This moving part of a steam safety valve closes a sharp-edged seat of 5 mm bore from above, and a spring below pulls it shut. Taking the seat as datum, a 3.1 mm guide bore runs from 18.8 to 24.2 mm below it; under that come the spring (4.3 mm inside, 12 mm long as fitted, 1.4 N/mm, 7.4 N), a 0.5 mm washer and an M3 lock nut 3.3 mm high, which sets the opening pressure on a rig. A fixed stop 6.3 mm above the seat must end its lift after 2.5 mm, the steam reaches 140 °C, and 2,000 a year are required.

Head, cone, stem and thread lie on one axis, so the poppet is a single turned piece of 316L from 8 mm bar, with nothing to come loose in the steam.

The cone has a 45° flank from 3 to 8 mm diameter and meets the seat's edge at 5 mm, so it centres itself. The head's top is 3.8 mm above the seat, which leaves the 2.5 mm of lift.

The 3 mm stem has 0.1 mm of play in the guide and passes freely through the spring. Its last 9 mm carry the M3 thread. The nut sits between 36.7 and 40 mm below the seat, with thread to spare both ways. One turn changes the force by 0.7 N, or about 0.35 bar, fine enough for setting.

The stem is long for its thickness, about 14 to 1. It is finished in short lengths, each while the full bar still stands behind it.

The part in CadQuery (millimetres):

```python
"""Poppet, head up. The valve's seat lies at z = 3.2 (VALVE_TOP), not at the origin."""

import cadquery as cq

VALVE_TOP = 3.2
VALVE_BORE = 5
POPPET_TOP = 7
POPPET_THREAD = (-39, -30)
POPPET = [(2.4, POPPET_THREAD[0]), (3, POPPET_THREAD[0] + 0.3), (3, VALVE_TOP - 1), (VALVE_BORE + 3, VALVE_TOP + 1.5), (VALVE_BORE + 3, POPPET_TOP)]

result = (
    cq.Workplane("XZ")
    .polyline([(0, POPPET_THREAD[0]), *[(d / 2, z) for d, z in POPPET], (0, POPPET_TOP)])
    .close()
    .revolve(360, (0, 0, 0), (0, 1, 0))
)
```
